- Under a tricycle's beam, a 6 mm clamping rod joins the two legs of the sliding seat mount. This part sits on the rod and stops the mount lifting off when the rider pushes hard.
- Beam: its flat underside is 42 mm wide and lies 9 mm above the rod's axis.
- Legs: 50.6 mm apart when open, 50 mm when clamped. Nothing may keep them from closing.
- Two 5 mm cable housings run along the beam, side by side at the middle, with their centres 8 mm below the rod's axis. They must never be pinched.
- Load: up to 1,200 N upward.
- It must not drag when the mount slides.
- Spray from the road. 1,500 a year.

The part is a roller with a waist. Its ends are 16 mm across, so they stand 1 mm below the beam: clear while the mount slides, but in contact as soon as it lifts by that 1 mm.

The tops of the housings lie 5.5 mm below the rod's axis. A plain 16 mm roller would press 2.5 mm into them. So the middle 32 mm is turned down to 10 mm, which leaves 0.5 mm above the housings and room for them to wander sideways. The 8 mm collars left at the ends still meet the beam's flat, near its edges.

At 48 mm long it is 2 mm shorter than the clamped gap, so the legs always close on the beam first. The bore is 6.2 mm.

It is drilled, waisted and parted from 6061 aluminium bar. That doesn't rust, but against the steel rod it corrodes in salty spray and can seize there, so grease the rod before it goes in.

CAD program (CadQuery, mm):

```python
"""Binder spacer."""

import cadquery as cq

HOLD_D, HOLD_HALF, HOLD_WAIST = 16, 24, (10, -16, 16)  # a spacer on the binder's rod catches under the beam when the seat lifts the mount; the cables pass below its waist
BORE_D = 6.2
EDGE = 0.4

d, a, b = HOLD_WAIST
waist = cq.Workplane("XY", origin=(0, 0, a)).circle(HOLD_D).circle(d / 2).extrude(b - a)

result = (
    cq.Workplane("XY")
    .circle(HOLD_D / 2)
    .extrude(HOLD_HALF, both=True)
    .faces("<Z or >Z")
    .edges()
    .chamfer(EDGE)
    .cut(waist)
    .faces(">Z")
    .workplane(origin=(0, 0, 0))
    .hole(BORE_D)
)
```
